Datum: joint axis and the seat face of the casting; mm.
- Supports the far side of a robot joint, opposite the reducer, and lets the cables through. Each robot has two such joints: 1,600 pieces a year.
- Seat: aluminium casting with a Ø66 bore and four M4 threads on Ø78, at 45° to the reference direction.
- The turning arm's inner face is 8 mm from the seat. Behind that face lies a ball bearing 35 × 47 × 7.
- The reducer already fixes the joint along its axis.
- A hardened stop pin, Ø10 × 14, carries a Ø18 × 8 pad in a groove of the arm. It stands on radius 36, at 72.5°.
- The joint can press on the stop with 62 N m.
- A sleeved cable bundle of about 13 mm passes through and bends as the joint turns.

The stop sets the material. 62 N m at 36 mm is 1.7 kN, applied 4 mm above the flange. In a seat 7 mm deep the pin presses with up to about 180 MPa, direct load and tilting together. C45 steel bears this; cast aluminium would be close to yielding.

The piece is round, so it is turned from bar, drilled, reamed and blackened. The flange is Ø91 and 7 mm thick, which leaves 1 mm to the arm's face. Countersunk holes keep the screw heads out of that gap.

The journal is 34.98 mm, so the bearing can slide on it and does not fight the reducer along the axis. It ends flush with the bearing. The pilot has 0.08 mm of play in its bore.

The 28 mm bore gives the bundle room to bend, with wide chamfers at both ends where the cables touch.

The model, in FreeCAD:

```python
"""Trunnion."""

import FreeCAD as App
import Part
from FreeCAD import Vector
from math import cos, dist, radians, sin


def polar(radius, angle, centre=(0, 0)):
    return centre[0] + radius * cos(radians(angle)), centre[1] + radius * sin(radians(angle))


def bolt_circle(diameter, count, start=0, centre=(0, 0)):
    return [polar(diameter / 2, start + 360 * k / count, centre) for k in range(count)]


RANGE = {"J1": (-150, 150), "J2": (-60, 120), "J3": (60, 155), "J4": (-160, 160), "J5": (-90, 90), "J6": (-200, 200)}
LEAD_IN = 0.5
FIT, LOOSE_FIT, PRESS = 0.02, 0.08, 0.03  # play of the journal in its bearing, play of the pilot in its bore, interference of the stop pin
CLEAR = {3: 3.4, 4: 4.5, 5: 5.5, 8: 9}
SUNK_HEAD = {3: 6.72, 4: 8.96}  # ISO 10642
CHEEK_BEARING = (35, 47, 7)
MAIN_STOP_PIN = 10
FAR_WALL = (32, 40)
TRUNNION_D, TRUNNION_T, TRUNNION_PILOT, TRUNNION_BORE, TRUNNION_PCD = 91, 7, 66, 28, 78
STOP_R, STOP_AT = 36, 180 + sum(RANGE["J3"]) / 2  # the pin stands at -STOP_AT, that is at 72.5 degrees
CHEEK_IN = 48


def lathe_section(profile):
    """The half section through points (diameter, z) or (diameter, z, chamfer)."""
    points = [Vector(d / 2, 0, z) for d, z in chamfered(profile)]
    return Part.Face(Part.makePolygon(points + points[:1]))


def chamfered(profile):
    points = []
    for k, (d, z, *size) in enumerate(profile):
        if not size:
            points.append((d, z))
            continue
        for other in (profile[k - 1], profile[(k + 1) % len(profile)]):
            share = size[0] / dist((d / 2, z), (other[0] / 2, other[1]))
            points.append((d + (other[0] - d) * share, z + (other[1] - z) * share))
    return points


def revolved(profile):
    return lathe_section(profile).revolve(Vector(0, 0, 0), Vector(0, 0, 1), 360)


def sunk_hole(d, depth, sink):
    """The cutter of a countersunk hole, with the face at z = 0. sink: the diameter of the countersink."""
    return revolved([(0, 1), (sink + 2, 1), (d, (d - sink) / 2), (d, -depth), (0, -depth)])


TRUNNION_SCREWS = bolt_circle(TRUNNION_PCD, 4, 45)
JOURNAL, TRUNNION_STOP = CHEEK_IN - FAR_WALL[1], polar(STOP_R, -STOP_AT)
TRUNNION = [(TRUNNION_BORE, -3, 3), (TRUNNION_PILOT - LOOSE_FIT, -3, LEAD_IN), (TRUNNION_PILOT - LOOSE_FIT, 0), (TRUNNION_D, 0, LEAD_IN), (TRUNNION_D, TRUNNION_T, LEAD_IN),
            (CHEEK_BEARING[0] - FIT, TRUNNION_T), (CHEEK_BEARING[0] - FIT, JOURNAL + CHEEK_BEARING[2], LEAD_IN), (TRUNNION_BORE, JOURNAL + CHEEK_BEARING[2], 2)]

piece = revolved(TRUNNION)

# Screws
screw_hole = sunk_hole(CLEAR[4], TRUNNION_T + 0.5, SUNK_HEAD[4])
for x, y in TRUNNION_SCREWS:
    piece = piece.cut(screw_hole.translated(Vector(x, y, TRUNNION_T)))

# Stop pin
piece = piece.cut(Part.makeCylinder((MAIN_STOP_PIN - PRESS) / 2, TRUNNION_T + 5, Vector(*TRUNNION_STOP, -4)))

result = piece
Part.show(result)
```
